- Fixed inside the steel door of a switch box, it gives a falling catch something to hold, so that the door stays shut while the switch is on.
- Datum: the door's inner face, level with the catch's pivot and in line with the middle of the catch. Sizes in mm.
- The catch is a 3 thick plate, pivoted 75.5 behind the door. When down, its lower edge lies 3 above the datum; its hook reaches 1.5 below the datum, with the holding face 20.5 behind the door. When lifted, the hook's tip is 4.7 above the datum.
- Room: 10 toward the box's side wall, 13 the other way to a plastic cover.
- Load: 150 N pulled at the door's free edge, 221.5 from the hinge, with the catch at 206: 161 N.
- The door swings it in and out each time. 3,000 a year, indoors.

161 N has to pass from a hook into a thin door, so this is an angle of 3 mm DC01: one leg lies flat on the door for spot welds, the other reaches back to the catch. Laser and brake make it without tooling.

- **Window.** It is 10 mm long and 10.4 mm wide. The hook has 1 mm of play before it holds, and the 3 mm catch has over 3 mm on each side for a door that hangs a little out of line.
- **Bar behind the hook.** 6 x 3 mm over a 10.4 mm opening: 161 x 10.4 / 4 / 18 = 23 MPa. The two 3.3 mm rails beside the window see 161 / 19.8 = 8 MPa.
- **Welded leg.** It is 22 mm high and 17 wide. With the welds halfway up its flat, 12.5 mm from the pull, it bends to 161 x 12.5 / 25.5 = 79 MPa, which soft sheet carries.
- **Height.** The rearward leg's top is 3 mm above the datum, so the lifted hook passes over it with 1.7 mm to spare.

The model, in CadQuery:

```python
"""Keeper. The catch's hook drops into its window.

X = 0 and Z = 0 are at the datum, but Y = 0 is the middle of the box: the middle of the catch is at Y = 96.
+X points out through the door, +Y to the box's near side wall and +Z up.
"""

import cadquery as cq

PLATE = 3
DEPTH = 116.5
KEEPER_BAR, KEEPER_YS, KEEPER_RAIL = (89, 95), (87, 104), 3.3

(rear, front), (low, high) = [x - DEPTH for x in KEEPER_BAR], KEEPER_YS
bend = 2 * PLATE  # outside radius; the inside radius is PLATE

# Bent sheet
keeper = (
    cq.Workplane("XZ", origin=(0, high, 0))
    .moveTo(rear, 0)
    .lineTo(-bend, 0)
    .tangentArcPoint((0, bend), relative=False)
    .lineTo(0, 22)
    .lineTo(-PLATE, 22)
    .lineTo(-PLATE, bend)
    .tangentArcPoint((-bend, PLATE), relative=False)
    .lineTo(rear, PLATE)
    .close()
    .extrude(high - low)
)

# Window for the hook
window = (
    cq.Workplane("XY")
    .box(10, high - low - 2 * KEEPER_RAIL, PLATE, centered=False)
    .translate((front, low + KEEPER_RAIL, 0))
)

result = keeper.cut(window)
```
